Behind the seats, the deck of a utility vehicle reaches rearward over the axle with the cargo box on it. Two struts, one each side of the centreline, hold up that overhang. The yearly need is 8,000.

- Foot: the flat top of an aluminium cross member 80 mm wide.
- Head: the flat underside of a 50 mm wide aluminium deck tie, centred 490 mm further back and 310 mm higher. A 50 mm square stringer runs forward from the tie in the strut's own plane, at the same level.
- Load: 5 kN down on each strut's head, with a full box and bumps included. The deck holds the head fore and aft.
- Room: a damper works beside it, so stay within 40 mm either side of the strut's plane.
- Stones, mud and water from the wheels.

I set the middle of the head 26 mm ahead of the tie's, to keep its bore covered. A straight strut between those two faces then rises at atan(310 / 464) = 33.7° and is 558 mm long. The 5 kN becomes 5 / sin 33.7° = 9.0 kN along it.

I use 50 × 50 × 3 tube in 6061-T6, which welds to both neighbours. Its 551 mm² carry the thrust at 16 MPa, and buckling is far off at that length. The width matches the stringer, so the side walls line up.

Both ends are sawn parallel to the horizontal faces they meet, 56.3° away from a square cut. That stretches each end to 90 mm. At the foot it covers the full 80 mm of the cross member. At the head it overlaps the tie by 44 mm and runs forward onto the stringer, so it can be welded to both. A head centred on the tie would also reach 22 mm behind it, where 16 mm of the bore would stand open to the wheels' mud and water, which would then gather at the welded foot. Set 26 mm forward, the head ends 6 mm short of the tie's rear face, which leaves a ledge for the weld, and the strut's centreline still runs up into the tie. Both ends are welded all round, which shuts the bore. Two saw cuts make the whole part; there are no end plates and no holes.

The part in FreeCAD (millimetres):

```python
"""Deck brace, drawn lying along x with the middle of its foot at the origin; in place, its head is tilted up by BRACE_SLOPE."""

from math import atan2, degrees, hypot, radians, tan
import FreeCAD as App
import Part
from FreeCAD import Vector

SQUARE = (50, 50, 3)
FLOOR_Z = 450
REAR_CROSS = 1610
DECK_Z = 810
PROP_TIE = 2100
HEAD_LEAD = 26  # the head's middle lies so far ahead of the tie's, so that tie and stringer cover the bore
BRACE_RUN = PROP_TIE - HEAD_LEAD - REAR_CROSS
BRACE_RISE = DECK_Z - 50 - FLOOR_Z
BRACE_SLOPE = degrees(atan2(BRACE_RISE, BRACE_RUN))


def bar(width, height, length, radius):
    """A solid bar along x, centred on the axis, with its long edges rounded."""
    box = Part.makeBox(length + 200, width, height, Vector(-100, -width / 2, -height / 2))
    long_edges = [e for e in box.Edges if e.BoundBox.XLength > 1]
    return box.makeFillet(radius, long_edges)


def tube(sizes, length, start=0, end=0):
    """A sawn tube along x; its ends lean toward +x by these angles."""
    width, height, wall = sizes
    outer = bar(width, height, length, wall + 1)
    bore = bar(width - 2 * wall, height - 2 * wall, length, 1)
    a, b = 50 * tan(radians(start)), 50 * tan(radians(end))
    outline = Part.makePolygon(
        [
            Vector(-a, -50, -50),
            Vector(length - b, -50, -50),
            Vector(length + b, -50, 50),
            Vector(a, -50, 50),
            Vector(-a, -50, -50),
        ]
    )
    sawn = Part.Face(outline).extrude(Vector(0, 100, 0))
    return outer.cut(bore).common(sawn)


result = tube(SQUARE, hypot(BRACE_RUN, BRACE_RISE), BRACE_SLOPE - 90, BRACE_SLOPE - 90)
Part.show(result)
```
